This part closes the back of a 2U server chassis and lets 70 l/s of warm air out. Sizes are from the centre plane and underside. The chassis walls' inner faces are at ±218 mm, the floor's top at 1 mm and the cover's underside at 87 mm. Two supplies, 73.5 x 40 mm, slide in at 2 mm height, centred at -40.5 and +36.5 mm. Above them, from 42.4 to 80 mm, ports and cards need the width between ±81 mm. Card brackets show between 98 and 196 mm on each side. The cover's 1 mm tabs hang outside the part, and their M3 thumbscrews must bite at ±90 mm, height 78.5 mm. Flush 3.2 mm rivet holes lie 10 mm in from the back: in the floor at ±107 and ±188 mm, in the sides at heights 20 and 62 mm. Vents must stop a 6 mm rod. 3,000 a year.

Nearly everything at the back needs an opening, so the wall is really a frame. I make it from one 1 mm galvanised sheet, turret-punched and folded, since 3,000 a year won't pay for a die this size.

Supplies and ports share one opening, which is open at the bottom so that the supplies slide in without a sill. That leaves only a narrow strip along the top, and an 11 mm flange under the cover stiffens it. Side flanges and two floor flanges take the eight rivets.

Between the middle opening and each card window stands a 17 mm post. It carries the thumbscrew's tapped collar, which gives 2.1 mm of thread where the bare sheet would give 1 mm. The rest of the posts and the outer margins are filled with 4.4 mm square vents, too small for the rod. The wall's face is 1 mm inside the chassis end, so the cover's tabs finish flush.

The model, in CadQuery:

```python
"""Rear wall. One flat wall with windows for cages, ports and supplies."""

import cadquery as cq

WIDTH, DEPTH, HEIGHT = 440, 800, 88
T = 1  # chassis sheet; the inside bend radius is one thickness
SIDE, CEILING = WIDTH / 2 - T, HEIGHT - T  # outside of the pan's walls, underside of the covers
REAR = DEPTH - 2 * T  # inside of the rear wall
SINK_D = 4.6
HOLE_D = 3.2
M3 = 3
COLLAR_H = 1.1
VENT, VENT_PITCH = 4.4, 6
SIDES = (-1, 1)
THUMB_X, THUMB_Z = 90, 78.5
LANE = 81
PSU_W = 73.5
PSU_H = 40
PSU_X = (-40.5, 36.5)
SHELF_Z = 2 * T + PSU_H + 0.4

COVER_THUMBS = [(s * THUMB_X, THUMB_Z) for s in SIDES]


def windows(points, width, height):
    """Cutters through the rear wall, centred on these (x, z) points."""
    return cq.Workplane("XZ", origin=(0, REAR + T, 0)).pushPoints(points).rect(width, height).extrude(T)


def rect(u0, u1, v0, v1):
    return windows([((u0 + u1) / 2, (v0 + v1) / 2)], abs(u1 - u0), abs(v1 - v0))


def grid(u, v, columns, rows, pitch=VENT_PITCH, row_pitch=None):
    return [(u + (i - (columns - 1) / 2) * pitch, v + (k - (rows - 1) / 2) * (row_pitch or pitch)) for i in range(columns) for k in range(rows)]


def flange(start, end, front, outside, way):
    """Sheet bent forward from the rear wall, at its top (way 1) or bottom (way -1)."""
    return (
        cq.Workplane("YZ", origin=(start, 0, 0))
        .moveTo(REAR + T, outside - way * 3 * T)
        .lineTo(REAR + T, outside - way * 2 * T)
        .tangentArcPoint((-2 * T, way * 2 * T))
        .lineTo(front, outside)
        .lineTo(front, outside - way * T)
        .lineTo(REAR - T, outside - way * T)
        .tangentArcPoint((T, -way * T))
        .lineTo(REAR, outside - way * 3 * T)
        .close()
        .extrude(end - start)
    )


half, low, high = SIDE - 3 * T, 3 * T, CEILING - 2 * T

# web and side flanges
wall = (
    cq.Workplane("XY", origin=(0, 0, low))
    .moveTo(-half - 2 * T, 784)
    .lineTo(-half - 2 * T, REAR - T)
    .tangentArcPoint((2 * T, 2 * T))
    .lineTo(half, REAR + T)
    .tangentArcPoint((2 * T, -2 * T))
    .lineTo(half + 2 * T, 784)
    .lineTo(half + T, 784)
    .lineTo(half + T, REAR - T)
    .tangentArcPoint((-T, T))
    .lineTo(-half, REAR)
    .tangentArcPoint((-T, -T))
    .lineTo(-half - T, 784)
    .close()
    .extrude(high - low)
)

# top and bottom flanges
wall = wall.union(flange(4 - half, half - 4, 788, CEILING, 1))
for s in SIDES:
    wall = wall.union(flange(s * 100, s * 195, 784, T, -1))

# windows and vents
wall = wall.cut(rect(PSU_X[0] - PSU_W / 2 - 0.8, PSU_X[1] + PSU_W / 2 + 0.8, low, SHELF_Z))
wall = wall.cut(rect(-LANE, LANE, SHELF_Z, 80.5))
for s in SIDES:
    vents = grid(s * 208.5, 44, 2, 11, VENT_PITCH, 7) + grid(s * 88.5, 23, 2, 5, 7) + grid(s * THUMB_X, 58, 1, 4, 7)
    wall = (
        wall.cut(rect(s * 98, s * 196.5, 6, 80.5))
        .cut(windows(vents, VENT, VENT))
        .cut(windows(grid(s * 200.3, 44, 1, 8, 9), 4, 1.5))
    )

# rivet holes, countersunk from inside
wall = (
    wall.copyWorkplane(cq.Workplane("XY", origin=(0, 0, 2 * T)))
    .pushPoints([(s * x, 790) for s in SIDES for x in (107, 188)])
    .cskHole(HOLE_D, SINK_D, 90, depth=T)
)
for s in SIDES:
    inside = cq.Plane(origin=(s * (SIDE - 2 * T), 790, 0), xDir=(0, -s, 0), normal=(-s, 0, 0))
    wall = (
        wall.copyWorkplane(cq.Workplane(inside))
        .pushPoints([(0, 20), (0, 62)])
        .cskHole(HOLE_D, SINK_D, 90, depth=T)
    )

# extruded and tapped M3 holes for the covers' thumbscrews
collars = cq.Workplane("XZ", origin=(0, REAR, 0)).pushPoints(COVER_THUMBS).circle((M3 + T) / 2).extrude(COLLAR_H)
threads = cq.Workplane("XZ", origin=(0, REAR + T, 0)).pushPoints(COVER_THUMBS).circle(M3 / 2).extrude(T + COLLAR_H)
wall = wall.union(collars).cut(threads)

result = wall
```
